In an air-operated spray gun a piston pulls the paint needle open by this piece, fixed on the needle's rear end. Distances run rearward from its front face with the needle shut.
- Needle: 4 mm, with a shoulder at 0 and an end 3.025 mm across and 5 mm long.
- Piston: floor of a 10.5 mm recess, 1 mm ahead; its needle hole is chamfered to 4.8 mm.
- Spring: 9.2 mm outside, 6.6 inside. It needs 27.8 mm between this piece and a stop face at 32.8.
- The same stop face must limit needle lift to 4 mm.
- Each stroke can press it on the stop with 490 N.
- For service the needle is drawn out rearward through a 14.5 mm hole in a wall from 22.5 to 25 mm. There must be something to grip behind that wall, inside a sleeve ending at 29.6.
- 2,000 a year.

Lift is set by one length: 32.8 less 4 gives 28.8 mm overall. The piece is turned from 303 bar in one setting, which keeps that length true and the ends square.

The front flange is 9.2 mm across and 5 mm thick. Its front takes the piston's push, 490 N on about 40 mm² or 12 MPa, and its back leaves the spring its 27.8 mm. The tail is 6 mm across, so the spring slides over it with 0.3 mm a side.

A 3 mm hole takes the needle's end with 0.025 mm of interference, pressed home to the shoulder. It is 6.5 mm deep, so the needle end never bottoms first.

A groove 1.6 mm wide and 4.8 mm at its floor starts at 25.8 mm, just behind the wall, where a tool can hook in. It is the weakest section, and 490 N gives 27 MPa there.

CAD program (CadQuery, mm):

```python
"""Collar."""

import cadquery as cq

EDGE = 0.3
LEAD_IN = 0.5
TANG_D = 3
TANG_MOUTH_D = 3.5
COLLAR_D, COLLAR_T, COLLAR_TAIL_D, COLLAR_LENGTH, COLLAR_HOLE = 9.2, 5, 6, 28.8, 6.5
PULL_GROOVE = (4.8, COLLAR_LENGTH - 3, 1.6)  # with the needle shut it stands just behind the wall, to draw the needle by


def groove_ring(groove, from_d):
    """The ring that a groove takes out of another diameter."""
    d, start, width = groove
    return cq.Workplane("XY", origin=(0, 0, start)).circle(from_d / 2).circle(d / 2).extrude(width)


collar = (
    cq.Workplane("XY")
    .circle(COLLAR_D / 2)
    .extrude(COLLAR_T)
    .faces(">Z")
    .workplane()
    .circle(COLLAR_TAIL_D / 2)
    .extrude(COLLAR_LENGTH - COLLAR_T)
)
collar = collar.faces("<Z").edges().chamfer(EDGE)
collar = collar.faces(">Z").edges().chamfer(LEAD_IN)
collar = collar.cut(groove_ring(PULL_GROOVE, COLLAR_D))
collar = collar.faces("<Z").workplane(origin=(0, 0, 0)).cskHole(TANG_D, TANG_MOUTH_D, 90, depth=COLLAR_HOLE)

result = collar
```
